Two of these plates, one turned over on the other, hold the two folding blades of a drone's propeller. The datum is the rotor's axis on the motor's flat top, which is 40 mm across. There a 20 mm round head, 3 mm high, gives the centre, and four M4 threads lie at x ±8, y ±13. The blades pivot on 6 mm bolts at x ±32. Their roots are 10 mm thick and 28 mm wide, with a 1 mm washer on each side, and must swing 90° both ways. At 2,900 rpm each blade pulls outward with about 3.3 kN, shared by the two plates. The propeller lifts 220 N and takes 9.8 N m. It works in spray. With four propellers to a drone, we need 24,000 a year.

Half of a blade's pull, 1.65 kN, reaches each plate at a bolt. The arms are 28 mm wide and 5 mm thick. Beside the 6.1 mm hole about 107 mm² remain, so the stress is 15 MPa, and the bolt presses on its hole with 1,650 / (6.1 × 5) = 54 MPa. Both suit 6061-T6 under endlessly repeated load.

At 24,000 a year a forging die pays, and saves milling most of a block away. The faces are then milled, since they set the gap for the blades, and the bores are reamed.

A middle block rises 6 mm above the arms. Two plates face to face thus leave 12 mm, just enough for root and washers. The block's sides stand at x ±17.6, 0.4 mm from a blade's root, and stop it soon after 90°. The 20 mm bore finds the motor's head. Both plates are alike, so one die serves.

CAD program (FreeCAD, mm):

```python
"""Propeller clamp."""

import math
import FreeCAD as App
import Part
from FreeCAD import Vector

FORGE_DRAFT = 3
SHAFT_HEAD = (20, 3)
PIVOT_X = 32
PROP_SCREWS = [(x, y) for x in (-8, 8) for y in (-13, 13)]
CLAMP_T, CLAMP_BOSS, CLAMP_STOP, CLAMP_W, CLAMP_STOCK = 5, 6, 17.6, 38, 1.1
BLADE_ROOT_W = 28
SIDES = (1, -1)


def slot(centers, width, z):
    """Slot outline, by the distance between its end centres."""
    x, r = centers / 2, width / 2
    return Part.Wire([
        Part.LineSegment(Vector(-x, -r, z), Vector(x, -r, z)).toShape(),
        Part.Arc(Vector(x, -r, z), Vector(x + r, 0, z), Vector(x, r, z)).toShape(),
        Part.LineSegment(Vector(x, r, z), Vector(-x, r, z)).toShape(),
        Part.Arc(Vector(-x, r, z), Vector(-x - r, 0, z), Vector(-x, -r, z)).toShape(),
    ])


def rounded_rectangle(length, width, radius, z):
    x, y = length / 2, width / 2
    a, b = x - radius, y - radius
    k = radius * math.sqrt(0.5)
    return Part.Wire([
        Part.LineSegment(Vector(-a, -y, z), Vector(a, -y, z)).toShape(),
        Part.Arc(Vector(a, -y, z), Vector(a + k, -b - k, z), Vector(x, -b, z)).toShape(),
        Part.LineSegment(Vector(x, -b, z), Vector(x, b, z)).toShape(),
        Part.Arc(Vector(x, b, z), Vector(a + k, b + k, z), Vector(a, y, z)).toShape(),
        Part.LineSegment(Vector(a, y, z), Vector(-a, y, z)).toShape(),
        Part.Arc(Vector(-a, y, z), Vector(-a - k, b + k, z), Vector(-x, b, z)).toShape(),
        Part.LineSegment(Vector(-x, b, z), Vector(-x, -b, z)).toShape(),
        Part.Arc(Vector(-x, -b, z), Vector(-a - k, -b - k, z), Vector(-a, -y, z)).toShape(),
    ])


def forged_inset(z):
    """Inset of a forged wall at height z; the draft starts at the bottom of the stock."""
    return (z + CLAMP_STOCK) * math.tan(math.radians(FORGE_DRAFT))


def arms(z):
    return slot(2 * PIVOT_X, BLADE_ROOT_W - 2 * forged_inset(z), z)


def spacer(z):
    inset = forged_inset(z)
    return rounded_rectangle(2 * CLAMP_STOP + 4 - 2 * inset, CLAMP_W - 2 * inset, 5 - inset, z)


CLAMP_H = CLAMP_T + CLAMP_BOSS
PROP_CLAMP_HOLES = [(x, y, 4.3, CLAMP_H + 1) for x, y in PROP_SCREWS]
PROP_CLAMP_HOLES += [(s * PIVOT_X, 0, 6.1, CLAMP_T + 1) for s in SIDES] + [(0, 0, SHAFT_HEAD[0], CLAMP_H + 1)]


def make_propeller_clamp():
    clamp = Part.makeLoft([arms(0), arms(CLAMP_T + CLAMP_STOCK)], True, True)
    clamp = clamp.fuse(Part.makeLoft([spacer(0), spacer(CLAMP_H)], True, True))  # spacer, and stop of the folded blades
    clamp = clamp.removeSplitter()
    for s in SIDES:
        corner = Vector(CLAMP_STOP if s > 0 else -CLAMP_STOP - PIVOT_X, -CLAMP_W / 2, CLAMP_T)
        clamp = clamp.cut(Part.makeBox(PIVOT_X, CLAMP_W, CLAMP_BOSS + 1, corner))
    for x, y, d, depth in PROP_CLAMP_HOLES:
        clamp = clamp.cut(Part.makeCylinder(d / 2, depth + 1, Vector(x, y, -1)))
    return clamp.removeSplitter()


result = make_propeller_clamp()
Part.show(result)
```
